Under a robot's camera shelf hang screw heads, a cable socket and a plug. They need a smooth white enclosure that a workshop can take off quickly to change the camera head. Datum: centre of the shelf plate's top face; Y toward the mast, Z up.

1. Shelf plate: 115.9 x 185.9 mm, 10 mm thick. Its edges have M3 threads at Z −5: two on each long side, at Y −30 and 58, and one in the middle of the front. The arm that carries the plate is 53 mm wide, lies on its top at Z 0 and runs out over the middle of its rear edge; from Y 96.5 on it reaches down to Z −4.
2. The socket and plug reach down to Z −27.
3. Two 3 mm leads enter side by side at the rear, 20.5 mm to the left (+X), about Z −18. They stay in place when the enclosure is removed downward.
4. Hands and shoulders will knock it. It sheds splashes; the plug is sealed by itself.
5. Yearly quantity: 150.

A tray fits the job: it slips up over the plate and is held by five M3 screws through its rim. At 150 a year I sinter it from PA12 powder. That needs no tool, and the nylon is tough enough for knocks. White paint closes the surface.

The walls are 2.8 mm, thick enough to sink the countersunk heads, so nothing catches a sleeve. Outside it measures 122 x 192 mm and is 32 mm deep. The floor's inner face is at Z −29.2, 2.2 mm below the socket. All round the plate there is 0.25 mm of play, which takes up the print's tolerance.

The lower outside edges are rounded to 5.8 mm, for hands. At the rear a slot 10 mm wide runs from the rim down to Z −20. It is open at the top, so the tray drops away past the two leads without unplugging them.

The rim ends at Z 0, but at the rear it is cut down to Z −0.5 across its middle 56 mm, where the arm crosses it. At full height it would touch the arm's underside, with nothing left for paint or for a print that is 0.3 mm too high.

Splashes that creep in by the play and the slot run out through two 5 mm drain holes in the floor, one near each end, at Y −86 and 86. Without them water could stand 9.2 mm deep, up to the slot's foot and round the socket.

CAD program (CadQuery, mm):

```python
"""Shelf cover. Tray with rounded lower edges that hides the plate's screws and the head's plug.

The origin is on the camera head's pan axis, level with the plate's top: 39 mm in front (-Y) of the brief's datum.
"""

import cadquery as cq

PAN_Y = -135
SHELF_W, SHELF_Y, SHELF_Z, SHELF_T, SHELF_WALL = 122, (-192, 0), (1112, 1144), 10, 2.8
SHELF_SIDE_SCREWS = (-126, -38)
LEAD_X = 20.5
ARM_RELIEF = (56, 0.5)                    # width and depth of the cut in the rear rim, under the arm
DRAIN_D, DRAIN_INSET = 5, 10              # a hole in the floor near each end, and its distance from the outside

FRONT, BACK = SHELF_Y[0] - PAN_Y, SHELF_Y[1] - PAN_Y
BOTTOM = SHELF_Z[0] - SHELF_Z[1]


def room(x, y, z):
    """A box between two values on each axis."""
    return cq.Workplane("XY", origin=(x[0], y[0], z[0])).box(x[1] - x[0], y[1] - y[0], z[1] - z[0], centered=False)


CLEARANCE = {3: 3.4, 4: 4.5, 5: 5.5, 6: 6.6, 8: 9}


def countersink(body, plane, origin, points, m, depth):
    """For an ISO 10642 screw."""
    head = 1.12 * m + 0.1
    return (
        body.copyWorkplane(cq.Workplane(plane, origin=origin))
        .pushPoints(points)
        .cskHole(CLEARANCE[m], 2 * head, 90, depth)
    )


SHELF_SCREW_Z = -SHELF_T / 2


def tub(inset):
    return (
        cq.Workplane("XY", origin=(0, (FRONT + BACK) / 2, 0))
        .rect(SHELF_W - 2 * inset, BACK - FRONT - 2 * inset)
        .extrude(BOTTOM + inset)
        .edges("|Z").fillet(6 - inset)
        .faces("<Z").edges().fillet(5.8 - inset)
    )


cover = (
    tub(0)
    .cut(tub(SHELF_WALL))
    .cut(room((LEAD_X - 5, LEAD_X + 5), (BACK - 5, BACK + 1), (-20, 1)))
    .cut(room((-ARM_RELIEF[0] / 2, ARM_RELIEF[0] / 2), (BACK - 5, BACK + 1), (-ARM_RELIEF[1], 1)))
)

drains = [(y, 0) for y in (FRONT + DRAIN_INSET, BACK - DRAIN_INSET)]
cover = (
    cover.copyWorkplane(cq.Workplane("YX", origin=(0, 0, BOTTOM)))
    .pushPoints(drains)
    .hole(DRAIN_D, SHELF_WALL + 1)
)

# Five holes round the shelf: two in each side and one in the front
side_y = [y - PAN_Y for y in SHELF_SIDE_SCREWS]
cover = countersink(cover, "YZ", (SHELF_W / 2, 0, SHELF_SCREW_Z), [(y, 0) for y in side_y], 3, SHELF_WALL + 1)
cover = countersink(cover, "ZY", (-SHELF_W / 2, 0, SHELF_SCREW_Z), [(0, y) for y in side_y], 3, SHELF_WALL + 1)
cover = countersink(cover, "XZ", (0, FRONT, SHELF_SCREW_Z), [(0, 0)], 3, SHELF_WALL + 1)

result = cover
```
